Design the rotating tube that leads concrete from a fixed bearing block down to a removable nozzle. Datum: the lower face of the lower bearing, up positive.

- Two ball bearings, 75 mm bore and 16 mm wide, at 0 to 16 and 28 to 44 mm.
- A lip seal for a 75 mm shaft runs at 46 to 56 mm. A wiper with a 60 mm bore presses on the tube's top end at 63 mm.
- A belt pulley with 75 mm bore sits directly below the lower bearing. Two opposite M8 dog-point screws, points 5.5 mm across, meet the tube at -60 mm.
- The nozzle's socket, 75.1 mm bore, has its shoulder at -132 mm and two such screws at -107 mm. An O-ring 70 x 3 seals it below the screws.
- Torque 100 N m at peak; the nozzle's angle must not slip.
- Abrasive paste at 2 bar, washed daily.
- 20 needed a year.

Grit under the lip seal would soon groove a soft tube, and daily washing rules out plain steel. Stainless 420 can be hardened, so I turn the tube from hollow bar, harden the seal's track and grind it in one set-up with both bearing seats.

The tube is 195 mm long with a 60 mm bore, flush with the wiper. An 82 mm collar, 12 mm high, stands between the bearings and fixes the tube endwise. The seats are 75.012 mm for a light press; below them the tube drops to 74.95 mm, so pulley and socket slide on.

Clamping alone could slip, so the dog points enter four holes 3 mm deep. At 100 N m each of a pair takes 1.4 kN, about 84 MPa on the hole's side. The drill's tip still leaves 2.8 mm of the 7.5 mm wall. A groove with a 70.3 mm root squeezes the O-ring by 20%.

The part in build123d (millimetres):

```python
"""Nozzle tube. Up is +Z; the brief's datum, the lower face of the lower bearing, lies at Z = BLOCK_Z = 517."""

from build123d import *

BLOCK_Z = 517
BEARING = (75, 105, 16)
BEARING_GAP = 12
TUBE_Z = (385, 580)
TUBE_BORE = 60
SOCKET_GROOVE = (392, 4.15, 70.3)  # height, width and root; its O-ring 70 x 3 is squeezed 20%
DOG_D = 5.5
DOG_DEPTH = 3
PULLEY_SCREW_Z = 457
SOCKET_SCREW_Z = 410


def half_section(*points):
    """Radius and height, to be revolved about Z."""
    with BuildSketch(Plane.XZ) as section:
        Polygon(*points, align=None)
    return section.sketch


def tube_outline():
    """Radius and height of the nozzle tube's outside, from below; the bearing seats are k6."""
    slip, seat, (z0, z1), collar = BEARING[0] / 2 - 0.025, BEARING[0] / 2 + 0.006, TUBE_Z, BLOCK_Z + BEARING[2]
    return [(slip - 1, z0), (slip, z0 + 1), (slip, BLOCK_Z - 1), (seat, BLOCK_Z + 0.5), (seat, collar), (41, collar), (41, collar + BEARING_GAP), (seat, collar + BEARING_GAP), (seat, z1 - 2), (seat - 1, z1)]


(z, wide, d), r, drill = SOCKET_GROOVE, BEARING[0] / 2, DOG_D + 0.1
with BuildPart() as dimple:
    revolve(half_section((0, -0.3 * drill), (drill / 2, 0), (drill / 2, DOG_DEPTH), (0, DOG_DEPTH)), Axis.Z)
with BuildPart() as part:
    revolve(half_section(*tube_outline(), (TUBE_BORE / 2, TUBE_Z[1]), (TUBE_BORE / 2, TUBE_Z[0])), Axis.Z)
    revolve(half_section((d / 2, z), (r, z), (r, z + wide), (d / 2, z + wide)), Axis.Z, mode=Mode.SUBTRACT)
    with Locations(*[Pos(side * (r - DOG_DEPTH), 0, z) * Rot(0, side * 90, 0) for side in (-1, 1) for z in (SOCKET_SCREW_Z, PULLEY_SCREW_Z)]):
        add(dimple.part, mode=Mode.SUBTRACT)

result = part.part
```
